The top of a drone's detachable 250 g camera gimbal holds the pan motor's rotor below and a round controller above, and is drawn up to the aircraft by a collar with an M34 x 0.75 thread; 250 are needed a year. Heights are from the mouth of the pan motor's housing, which turns below: the rotor is 25.5 mm across and ends at 5.5 mm, with two M2 screws 7 mm either side of the axis that reach 2.8 mm further and a 7.98 mm hollow pilot that rises to 8.3 mm. The controller, 29.9 mm across, stands on feet at 8.5 mm, has two M2 screws at 11.5 mm radius and ends at 18 mm; above it the aircraft's socket enters with a 29.9 mm spigot and rests at 20 mm, clocked by a 2 mm pin 12 mm ahead of the axis, and the collar reaches down to 14.5 mm.

Everything here is round and must be concentric, so the head is turned from 6061 bar: a tube, 34 mm outside, with a web across it.

The web lies between 5.5 and 8.5 mm. Its 3 mm take all 2.8 mm of the rotor's M2 screws, and its 8 mm hole centres the rotor's pilot. Below it, a 30 mm room clears the rotor by 2.2 mm all round. The lower rim stops 0.5 mm above the turning housing.

Above the web, one 30 mm bore centres both the controller and the aircraft's spigot, so their contacts meet. The thread runs from 15 to 20 mm, with a groove below it for run-out, where 1.4 mm of wall remains. The 2 mm pin is pressed into a hole reamed to 1.98 mm in the web. A shallow dimple in the front, at 10.5 mm, stays visible under the collar and shows the pin's side.

The part in FreeCAD (millimetres):

```python
"""Gimbal head."""

import math
import FreeCAD as App
import Part
from FreeCAD import Vector

Y = Vector(0, 1, 0)
Z = Vector(0, 0, 1)
PRESS = 0.02


def around(radius, *angles):
    return [(radius * math.cos(math.radians(a)), radius * math.sin(math.radians(a))) for a in angles]


INDEX_D = 2
INDEX_DEPTH = 0.3
KEY_PIN = (2, 20)
KEY_AT = (0, -12)
BELL_Z = (-5.5, 3.6)
BELL_SCREWS = around(7, 0, 180)
SCREW_D = 2
PILOT_D = 8
HEAD_D, HEAD_TOP, HEAD_WEB, HEAD_BORE = 34, 20, (-BELL_Z[0], 8.5), 30
HEAD_OUT = [(HEAD_D, 0.5), (HEAD_D, 13.5), (32.8, 13.5), (32.8, 15), (HEAD_D, 15), (HEAD_D, HEAD_TOP - 0.6), (HEAD_D - 1.2, HEAD_TOP)]
HEAD_UPPER = [(HEAD_BORE, HEAD_TOP), (HEAD_BORE, HEAD_WEB[1]), (PILOT_D, HEAD_WEB[1]), (PILOT_D, HEAD_WEB[0])]
HEAD_LOWER = [(30, 0.5), (30, HEAD_WEB[0])]
CONTROLLER_SCREWS = around(11.5, 0, 180)


def half_section(points):
    """The section of a round piece from (diameter, z)."""
    corners = [Vector(d / 2, 0, z) for d, z in points]
    return Part.Face(Part.makePolygon(corners + corners[:1]))


def web_hole(x, y, d):
    """A hole through the web of the head."""
    return Part.makeCylinder(d / 2, HEAD_WEB[1] - HEAD_WEB[0], Vector(x, y, HEAD_WEB[0]), Z)


head = half_section(HEAD_OUT + HEAD_UPPER + HEAD_LOWER[::-1]).revolve(Vector(0, 0, 0), Z, 360)

holes = [web_hole(x, y, SCREW_D) for x, y in BELL_SCREWS + CONTROLLER_SCREWS]
holes.append(web_hole(*KEY_AT, KEY_PIN[0] - PRESS))
for hole in holes:
    head = head.cut(hole)

# Index mark: a shallow drilled dimple, its cutter starting 1 mm outside the rim
mark = Part.makeCylinder(INDEX_D / 2, 1 + INDEX_DEPTH, Vector(0, -HEAD_D / 2 - 1, 10.5), Y)
point = Part.makeCone(INDEX_D / 2, 0, 0.3 * INDEX_D, Vector(0, -HEAD_D / 2 + INDEX_DEPTH, 10.5), Y)
head = head.cut(mark.fuse(point))

result = head
Part.show(result)
```
